Background: the rotor of a four-pole, 1,500 rpm alternator needs a cage in its pole faces, in which currents can flow that damp its swinging when the load jumps. This part is one conductor of that cage.

Requirements:
- It passes through a straight hole of 10.1 mm in a stack of steel laminations, 360 mm long, at 196 mm from the rotor's axis.
- A copper end plate, 5 mm thick and with a 10.1 mm hole in line, lies on each end of the stack. The conductor must make a lasting joint of low resistance with both plates.
- It must go in by hand, from one end.
- 6,400 a year.

Low resistance and a good joint to copper plates call for copper. Drawn ETP rod of 10 mm comes straight and to size, so at 6,400 a year each bar needs only a saw cut and no turning.

The rod has 0.1 mm of play in its hole. That lets it slide through 360 mm of stacked laminations, yet at speed it soon rests against the hole's outer side along its whole length and can't bend. Stack and plates together are 370 mm thick. I cut the bar to 374, so that 2 mm stands out at each end. That edge gives the brazing alloy a corner in which to form a fillet round the bar, where a flush end would leave only the thin gap. The section is 79 mm².

CAD program (OpenSCAD, mm):

```openscad
// Damper bar.

$fn = 96;

CORE_L = 360;
DAMPER_D = 10;
DAMPER_PLATE_T = 5;
DAMPER_L = CORE_L + 2 * DAMPER_PLATE_T + 4;

cylinder(d = DAMPER_D, h = DAMPER_L);
```
